1800 a year are needed of a catch that stops a threaded locking sleeve from shaking loose on a drone's arm. Distances count inward from the end of the barrel on which the sleeve turns.

- The barrel is 52 mm across. Its end has 40 notches, 2.5 mm wide and 6 mm long, with floors at radius 23.75.
- Seen from the barrel's end, the sleeve tightens clockwise, and it moves 4 mm inward a turn. When tight, the sleeve ends at 17. Two M3 threads at 45 and 53 lie in a seat at radius 36, 12 mm wide. The seat ends at 33, and from there the nose narrows to radius 28 at 17.
- The sleeve's nose has a slot 5 mm wide, open toward the barrel's end, that starts at about 30 and has its floor at radius 27.3.
- Tightening must go on freely, with a click at each notch. Loosening must be barred until a thumb lifts the catch.
- It must hold under vibration, in rain and dust, and never be a loose piece.

A catch that yields one way and bars the other can be a single springy leaf with a tooth. Acetal springs well, slides on aluminium without grease and takes up little water. Moulding gives leaf, tooth and thumb tab in one piece.

The leaf is 2.5 mm thick and 12 mm wide, held by both screws. The tooth reaches in to radius 24.8. Its ramp rides up when the sleeve is tightened, and its steep side bars the way back. To leave a notch it rises 1.2 mm. The leaf bends over about 15 mm, which strains it by roughly 0.4 %, little for acetal.

A thin leaf would twist under side load. A keel 4.8 mm wide therefore stands in the sleeve's slot and passes that load to the metal. The end reaches 3 mm past the barrel and stands 2 mm proud of the leaf for the thumb. Pockets on both sides leave a 2.5 mm web, so the thick end does not sink.

The model, in FreeCAD:

```python
"""Safety catch. The x axis is the barrel's axis, and the barrel ends at x = 141, so a distance inward from there is 141 - x. The catch lies toward -y."""

import math
import FreeCAD as App
import Part
from FreeCAD import Vector


def sin(a):
    return math.sin(math.radians(a))


def tan(a):
    return math.tan(math.radians(a))


BOTH = (1, -1)
Y = Vector(0, 1, 0)
CLEAR = {3: 3.4, 4: 4.5, 5: 5.5, 6: 6.6}  # ISO 273 medium
HINGE_D = 52
HINGE_END = 141
SLEEVE_TO = 124
SLEEVE_RIB_R = 36
CATCH_W = 12
CATCH_T = 2.5
CATCH_SCREWS = (88, 96)
RATCHET_R = 25
KEEL_W, KEEL_FROM, KEEL_FLOOR = 5, 113.5, 27.3  # slot in the sleeve's nose that takes the catch's side load


def sketch(points, offset=0, inset=0):
    """A closed outline through (x, y) or (x, y, corner radius), counterclockwise, at z = offset and drawn in by inset."""
    ends = []
    for before, here, after in zip(points[-1:] + points[:-1], points, points[1:] + points[:1]):
        p, radius = Vector(here[0], here[1], offset), here[2] if len(here) > 2 else 0
        a = (Vector(before[0], before[1], offset) - p).normalize()
        b = (Vector(after[0], after[1], offset) - p).normalize()
        half = math.degrees(a.getAngle(b)) / 2
        inward = (a + b).normalize()
        # an outer corner's radius shrinks with the inset, an inner corner's grows
        step = inset if b.cross(a).z > 0 else -inset
        p = p + inward * (step / sin(half))
        if radius:
            radius -= step
            ends.append((p + a * (radius / tan(half)), p + inward * (radius / sin(half) - radius), p + b * (radius / tan(half))))
        else:
            ends.append((p, None, p))
    edges = []
    for (start, middle, end), following in zip(ends, ends[1:] + ends[:1]):
        if middle is not None:
            edges.append(Part.Arc(start, middle, end).toShape())
        edges.append(Part.LineSegment(end, following[0]).toShape())
    return Part.Wire(edges)


def drafted(points, amount, taper, offset=0):
    """The outline extruded along z from z = offset, narrowing by taper degrees."""
    return Part.makeLoft([sketch(points, offset), sketch(points, offset + amount, abs(amount) * tan(taper))], True, True)


def oblong(x0, x1, y0, y1, radius=0):
    return [(x0, y0, radius), (x1, y0, radius), (x1, y1, radius), (x0, y1, radius)]


CATCH_BACK, CATCH_END, CATCH_CHIN = -SLEEVE_RIB_R - CATCH_T, HINGE_END + 3, -HINGE_D / 2 - 3
CATCH_PLAN = [(CATCH_SCREWS[0] - 6, -SLEEVE_RIB_R), (CATCH_SCREWS[0] - 6, CATCH_BACK, 1), (SLEEVE_TO, CATCH_BACK, 2), (SLEEVE_TO + 3, CATCH_BACK - 2, 2), (CATCH_END, CATCH_BACK - 2, 1.5), (CATCH_END, CATCH_BACK + 3, 1),
              (HINGE_END, CATCH_CHIN, 1), (SLEEVE_TO + 2, CATCH_CHIN, 1), (SLEEVE_TO - 2, -SLEEVE_RIB_R, 3)]
CATCH_KEEL = oblong(KEEL_FROM, SLEEVE_TO + 2.5, CATCH_BACK + 1.5, -KEEL_FLOOR - 0.5)
TOOTH_TIP, TOOTH_NECK, TOOTH_HALF = 0.2 - RATCHET_R, -HINGE_D / 2 - 0.3, 2.2
CATCH_TOOTH = [(HINGE_END, CATCH_CHIN - 1), (HINGE_END, TOOTH_TIP), (HINGE_END - 4, TOOTH_TIP), (HINGE_END - 9, CATCH_CHIN - 1)]  # its ramp rides up on the barrel's end
TOOTH_SECTION = [(TOOTH_TIP, -0.3), (TOOTH_TIP, 0), (TOOTH_NECK, TOOTH_HALF), (CATCH_BACK, TOOTH_HALF), (CATCH_BACK, -TOOTH_HALF), (TOOTH_NECK - 1.5, -TOOTH_HALF), (TOOTH_NECK, -0.3)]  # clicks on as the sleeve is tightened, and bars the way back
CATCH_CELL = [(SLEEVE_TO + 1, CATCH_BACK + 1.8), (SLEEVE_TO + 4, CATCH_BACK + 0.2), (CATCH_END - 2.5, CATCH_BACK + 0.2), (HINGE_END - 1.5, CATCH_CHIN - 2.2), (SLEEVE_TO + 3, CATCH_CHIN - 2.2)]
CATCH_HOLES = [Part.makeCylinder(CLEAR[3] / 2, CATCH_T + 1, Vector(x, CATCH_BACK, 0), Y) for x in CATCH_SCREWS]

upper, lower = [drafted(CATCH_TOOTH, s * (TOOTH_HALF + 1), 0.5) for s in BOTH]
section = Part.makePolygon([Vector(SLEEVE_TO, y, z) for y, z in TOOTH_SECTION + TOOTH_SECTION[:1]])
catch = upper.fuse(lower).common(Part.Face(section).extrude(Vector(CATCH_END - SLEEVE_TO, 0, 0))).removeSplitter()

for s in BOTH:
    catch = catch.fuse(drafted(CATCH_PLAN, s * CATCH_W / 2, 0.5)).removeSplitter()
    catch = catch.fuse(drafted(CATCH_KEEL, s * (KEEL_W / 2 - 0.1), 0.5)).removeSplitter()
    catch = catch.cut(drafted(CATCH_CELL, -s * (CATCH_W - CATCH_T) / 2, 1, s * CATCH_W / 2))
for hole in CATCH_HOLES:
    catch = catch.cut(hole)

result = catch.removeSplitter()
Part.show(result)
```
